One finger of a soft gripper feels its grip through a thin force-sensing film. This part touches the work and passes the force on.

Datum: the gripper's axis and the plane of the fingertips.
- Contact at radius 17.0 near the tip, and on up to about height 11. The finger's own face beside it is at radius 17.8.
- Film: front face at radius 20.5, centre at height 4.2, active area 5 mm across. It responds from 0.2 N, must be unloaded when nothing is held, and needs air at its edge.
- The film's tail, 6.4 mm wide, runs up the board behind it. The board's front face is at radius 20.8.
- Recess in the finger: 9.2 mm wide, open at the tip, closed at height 21.
- Grip: 0.7 to 5.3 N, on parts up to 60 °C that mark easily.
- Neighbouring fingers come close when closed on nothing: contact face 7 mm wide at most.
- 2,000 a year.

If the pad were fixed all round, its edges would carry grip past the film. So it is a tongue, held only above height 15 and free below.

It is compression moulded in silicone, which is soft on the work and takes the heat. The root is 8.8 mm wide and is bonded in the recess. Two rails, 0.9 mm wide, stand on the board with 7 mm between them for the film's tail. The tongue is 8.2 mm wide, so it clears the recess by 0.5 mm on each side. It thins to 1 mm just below the root, where it bends.

Behind it a 4 mm puck, inside the film's active 5 mm, stops 0.1 mm short of the film. It loads the film only when the pad is pressed, and the room around it vents the film.

Seven ridges of 0.5 mm radius touch the work, on a face that leans back by 4 degrees. Bevelled flanks narrow that face to about 5 mm at the lowest ridge and 6.5 mm at the highest, clear of the neighbours.

The part in CadQuery (millimetres):

```python
"""Sensor pad. A tongue in the recess: its ridges touch the work, and it leans on the film by its puck alone."""

import math

import cadquery as cq

RIB_Z = 21
SPAN, OPENING = 50, 34
FINGER_T = 7
HOLLOW_D, HOLLOW_Z = 39, 14  # the inner face at its deepest
RECESS_X, RECESS_W = 21.6, 9.2
BOARD_T = 0.8
FILM_T = 0.3
FILM_Z = 4.2
FILM_ROOM, PUCK_D, PUCK_GAP = 0.5, 4, 0.1  # the room is open at the tip, and vents the film; the puck stays inside its active 5
PAD_ROOT_Z, PAD_BED, PAD_PLAY, RAIL_W = 15, 0.2, 0.5, 0.9  # bonded above this height, on its flanks and two rails; below it the pad swings free
PAD_LEAN = 4
PAD_BEVEL = 1.5  # keeps the pad off its neighbours when the fingers close on nothing
RIDGES, RIDGE_Z, RIDGE_PITCH, RIDGE_R = 7, 1.5, 1.5, 0.5
FILM_X = RECESS_X - BOARD_T

face, back = OPENING / 2 + RIDGE_R, FILM_X - FILM_T - FILM_ROOM
root_w, tongue_w = RECESS_W - 2 * PAD_BED, RECESS_W - 2 * PAD_PLAY
lean = math.radians(PAD_LEAN)


def ridge(k):
    return face + k * RIDGE_PITCH * math.sin(lean), RIDGE_Z + k * RIDGE_PITCH * math.cos(lean)


pad = (
    cq.Workplane("XZ")
    .polyline([
        (HOLLOW_D / 2 - RIDGE_R, HOLLOW_Z),
        ridge(RIDGES - 0.5),
        ridge(-0.5),
        (SPAN / 2 - FINGER_T, 0),
        (back, 0),
        (back, RIB_Z),
        (SPAN / 2 - FINGER_T, RIB_Z),
    ])
    .close()
    .extrude(root_w / 2, both=True)
)
ridges = (
    cq.Workplane("XZ")
    .pushPoints([ridge(k) for k in range(RIDGES)])
    .circle(RIDGE_R)
    .extrude(root_w / 2, both=True)
)
pad = pad.union(ridges)

# the tongue is narrower than its root, and bevelled
flank = [(OPENING / 2 - 1, tongue_w / 2 - PAD_BEVEL - 1), (OPENING / 2 + PAD_BEVEL, tongue_w / 2), (FILM_X, tongue_w / 2)]
around = (
    cq.Workplane("XY")
    .rect(SPAN, RECESS_W)
    .polyline([(x, -y) for x, y in flank] + flank[::-1])
    .close()
    .extrude(PAD_ROOT_Z)
)
pad = pad.cut(around)

# rails, which stand on the board beside the film's tail
rails = (
    cq.Workplane("YZ", origin=(back, 0, (PAD_ROOT_Z + RIB_Z) / 2))
    .rarray(root_w - RAIL_W, 1, 2, 1)
    .rect(RAIL_W, RIB_Z - PAD_ROOT_Z)
    .extrude(FILM_T + FILM_ROOM)
)
puck = cq.Workplane("YZ", origin=(back, 0, FILM_Z)).circle(PUCK_D / 2).extrude(FILM_ROOM - PUCK_GAP)

result = pad.union(rails).union(puck)
```
